A folding drone arm is locked by a cross pin that slides 5 mm in slots and drops into notches in the arm's ears. Please design the pin; we build 400 a year.

Measured from the middle of the joint: the slots are 4.05 mm wide, in two fixed cheeks 6 mm thick centred at ±9.25 mm. The notched ears run from 12.35 to 15.35 mm on each side. Two springs hook round the pin at ±3.1 mm and pull with 4 to 9 N together. A finger knob, 6 mm long and tapped M3 right through, goes on each end. People will push one knob alone, and the pin must not jam when it skews. In a hard landing the arm loads the pin with 740 N across its axis. Outdoors, dry.

Half of the 740 N goes through each side, and the middles of cheek and ear are 4.6 mm apart. On a 4 mm pin that is 1.7 N m over 6.28 mm³, or 270 MPa. Soft stainless would bend, so I turn the pin from 42CrMo4 and nickel-plate it.

The 4 mm body slides in the 4.05 mm slots. It ends in two shoulders 31.6 mm apart, against 30.7 mm over the ears. The knobs seat on these shoulders, which keeps them 0.45 mm off each ear, so a skewed pin has room before a knob rubs.

Outside each shoulder comes a relief 2.3 mm across and 1.5 mm long, then 4 mm of M3 thread. The relief lets the threading tool run out and the knob pull up tight on the shoulder. Overall the pin is 42.6 mm long and the same at both ends, with a 0.4 mm chamfer to start the knobs.

CAD program (CadQuery, mm):

```python
"""Latch pin. Each end has an M3 thread for a knob."""

import cadquery as cq

M3 = 3
LEAD_IN = 0.4
CHEEK_T = 6
CHEEK_V = 9.25
EAR_T = 3
EAR_PLAY = 0.1
FORK_IN = CHEEK_V + CHEEK_T / 2 + EAR_PLAY
FORK_OUT = FORK_IN + EAR_T
LATCH_D = 4
KNOB_L = 6
KNOB_PLAY = 0.45
RELIEF_D, RELIEF_W = 2.3, 1.5


def make_round(outline):
    """A piece revolved about Z from its (radius, height) outline."""
    return cq.Workplane("XZ").polyline(outline).close().revolve(360, (0, 0), (0, 1))


LATCH_SHOULDER = FORK_OUT + KNOB_PLAY
LATCH_HALF = LATCH_SHOULDER + KNOB_L - 0.5


def groove(r, bottom, start, width):
    return [(r, start), (bottom, start), (bottom, start + width), (r, start + width)]


def both_ends(half):
    return [(r, -z) for r, z in reversed(half)] + half


r = M3 / 2

result = make_round(
    both_ends(
        [
            (LATCH_D / 2, LATCH_SHOULDER),
            *groove(r, RELIEF_D / 2, LATCH_SHOULDER, RELIEF_W)[1:],
            (r, LATCH_HALF - LEAD_IN),
            (r - LEAD_IN, LATCH_HALF),
            (0, LATCH_HALF),
        ]
    )
)
```
